A robot's left arm gestures about its shoulder. An aluminium plate inside carries the load; this part is the skin from shoulder to elbow.

Datum: the shoulder axis; x outward from the robot's middle.

- Plate: x = 172 to 180, 24 mm wide, with a 40 mm round eye at the shoulder. M4 threads at 82 and 116 mm below the axis, open to the inner side. The skin slides on from above.
- Shaft flange: 32 mm across, inside the plate. Its four screws are driven from outside.
- A cap snaps behind the rim of a 40 mm hole at x = 185.5 and hides them.
- Body: a fixed disc ends at x = 147.
- Forearm: starts 141 mm below the axis on a seam that rises 16° to the front; outline 70 mm wide, 74 mm deep.
- A visitor's pull slips a clutch at 7.4 N·m, so 52 N at the elbow.
- 200 a year; visible from all sides.

The plate takes the arm's load, so this is a light cover with a free form, hollow and nearly closed. Sintered PA12 makes it in one piece, with a 1.5 mm wall.

The inner side is cut flat at x = 148.5, 1.5 mm from the fixed disc. At the elbow the end wall stops 0.4 mm short of the seam. A slot of 8.6 x 41 mm in that wall lets the plate's 40 mm eye pass as the skin slides down.

Two bosses, 14 mm across, reach from the inner wall to the plate. The screws sit in 8.6 mm wells facing the body, out of a visitor's sight, and clamp 4 mm of nylon against the plate. Two screws 34 mm apart also keep the skin from turning on it.

At the shoulder a 36 mm hole clears the flange. Opposite, the 40 mm access hole has a collar 2.5 mm thick, whose inner end at x = 185.5 is the rim for the cap's hooks.

The model, in build123d:

```python
"""Upper arm left."""

import functools
import math
from build123d import *

UPPER_ARM_L, ELBOW_BEND = 141, 32  # the elbow is rigid
SEAM = 0.4  # each shell stands back so far from a seam
ARM_WALL = 1.5
ARM_FACE_X = 148.5
ARM = [
    (-46, 148, 153, 158, 3), (-45.5, 140, 153, 165, 12), (-41, 132, 153, 173, 23), (-31, 128, 154, 183, 35), (-17, 127, 156, 193, 44),
    (5, 128, 162, 203, 47), (35, 134, 171, 212, 45), (70, 149, 182, 218, 42), (105, 155, 188, 222, 39), (141, 158, 193, 228, 37),
    (180, 159, 197, 235, 38), (230, 161, 200, 239, 39), (290, 161, 203, 244, 40), (360, 163, 205, 247, 40)]
SPINE_X = 172
SPINE_T = 8
SPINE_EYE_R = 20
UPPER_SCREWS = (82, 116)
UPPER_BOSS_D = 14
ACCESS_D, ACCESS_X = 40, 185.5  # opening under the cap, for the spine's screws
CLEAR = {3: 3.4, 4: 4.5, 5: 5.5, 6: 6.6}  # clearance holes
FLANGE_D = 32
ON_Z = (Align.CENTER, Align.CENTER, Align.MIN)
UNDER_Z = (Align.CENTER, Align.CENTER, Align.MAX)


def blend(rows, steps=2):
    """Sections on a cubic B-spline along the rows, from the first to the last."""
    rows = [[2 * a - b for a, b in zip(rows[0], rows[1])], *rows, [2 * a - b for a, b in zip(rows[-1], rows[-2])]]
    spots = [(k, i / steps) for k in range(len(rows) - 3) for i in range(steps)] + [(len(rows) - 4, 1)]
    return [[((1 - t) ** 3 * a + (3 * t**3 - 6 * t * t + 4) * b + (1 + 3 * t + 3 * t * t - 3 * t**3) * c + t**3 * d) / 6 for a, b, c, d in zip(*rows[k:k + 4])] for k, t in spots]


def full(turn, n):
    """A point of the unit superellipse: n is 2 for a circle, more for a fuller outline."""
    r = (abs(math.cos(turn)) ** n + abs(math.sin(turn)) ** n) ** (-1 / n)
    return r * math.cos(turn), r * math.sin(turn)


def sunk(grid, under, closed=False):
    """The same grid of points, so far under its surface."""
    rows, count = [], len(grid[0])
    for i, row in enumerate(grid):
        above, below = grid[min(i + 1, len(grid) - 1)], grid[max(i - 1, 0)]
        beside = [(row[(j + 1) % count], row[j - 1]) if closed else (row[min(j + 1, count - 1)], row[max(j - 1, 0)]) for j in range(count)]
        rows.append([p - (a - b).cross(c - d).normalized() * under for p, a, b, (c, d) in zip(row, above, below, beside)])
    return rows


def limb(sections, under, n=2.2, count=16):
    """A closed loft through sections (place, inner x, widest x, outer x, half depth), so far under its skin."""
    spots = [full(math.pi + 2 * math.pi * k / count, n) for k in range(count)]
    grid = sunk([[(place * Pos(wide + u * (outer - wide if u > 0 else wide - inner), v * deep)).position for u, v in spots] for place, inner, wide, outer, deep in sections], under, closed=True)
    for k in (0, -1):
        plane = Plane(sections[k][0])
        heights = [plane.to_local_coords(p).Z for p in grid[k]]
        grid[k] = [p + plane.z_dir * (sum(heights) / count - h) for p, h in zip(grid[k], heights)]
    return Solid.make_loft([Wire([Edge.make_spline(row, periodic=True, parameters=list(range(count + 1)))]) for row in grid])


ELBOW = Pos(0, 0, -UPPER_ARM_L) * Rot(-ELBOW_BEND, 0, 0)  # the forearm runs down this frame's -z
ELBOW_SEAM = Plane(Pos(0, 0, -UPPER_ARM_L) * Rot(-ELBOW_BEND / 2, 0, 0))


@functools.cache
def arm(under):
    """The arm from shoulder to cuff as one solid."""
    rows = []
    for down, *sizes in ARM:
        _, y, z = (ELBOW * Pos(0, 0, UPPER_ARM_L - down)).position if down > UPPER_ARM_L else (0, 0, -down)
        rows.append((y, z, ELBOW_BEND * min(max((down - UPPER_ARM_L) / 100 + 0.5, 0), 1), *sizes))
    return limb([(Pos(0, y, z) * Rot(-bend, 0, 0), *sizes) for y, z, bend, *sizes in blend(rows)], under)


def facing(point, way):
    """A place whose z points that way."""
    return Plane(point, z_dir=way).location


LEFT = (1, 0, 0)
RIGHT = (-1, 0, 0)
SPINE_UPPER = [(0, -down) for down in UPPER_SCREWS]


def arm_room(screws, boss_d):
    """The inside of an arm shell, less the bosses that reach the spine"""
    with BuildPart() as room:
        add(arm(ARM_WALL))
        with Locations(*(facing((SPINE_X, y, z), RIGHT) for y, z in screws)):
            Cylinder(boss_d / 2, 40, align=ON_Z, mode=Mode.SUBTRACT)
    return room.part


def screw_wells(screws):
    with BuildPart() as holes:
        with Locations(*(facing((SPINE_X - 4, y, z), RIGHT) for y, z in screws)):
            Cylinder(4.3, 40, align=ON_Z)
            Cylinder(CLEAR[4] / 2, 9)
    return holes.part


@functools.cache
def make_upper_arm_left():
    with BuildPart() as room:
        add(arm_room(SPINE_UPPER, UPPER_BOSS_D))
        split(bisect_by=ELBOW_SEAM.offset(SEAM + ARM_WALL))
        split(bisect_by=Plane.YZ.offset(ARM_FACE_X + ARM_WALL))
        with Locations(facing((ACCESS_X, 0, 0), LEFT)):
            Cylinder(ACCESS_D / 2 + 2.5, 40, align=ON_Z, mode=Mode.SUBTRACT)
    with BuildPart() as upper:
        add(arm(0))
        split(bisect_by=ELBOW_SEAM.offset(SEAM))
        split(bisect_by=Plane.YZ.offset(ARM_FACE_X))
        add([room.part, screw_wells(SPINE_UPPER)], mode=Mode.SUBTRACT)
        with Locations(facing((SPINE_X, 0, 0), LEFT)):
            Cylinder(ACCESS_D / 2, 50, align=ON_Z, mode=Mode.SUBTRACT)
            Cylinder(FLANGE_D / 2 + 2, 50, align=UNDER_Z, mode=Mode.SUBTRACT)
        with Locations((SPINE_X + SPINE_T / 2, 0, -UPPER_ARM_L)):
            Box(SPINE_T + 0.6, 2 * SPINE_EYE_R + 1, 24, mode=Mode.SUBTRACT)
    return upper.part


result = make_upper_arm_left()
```
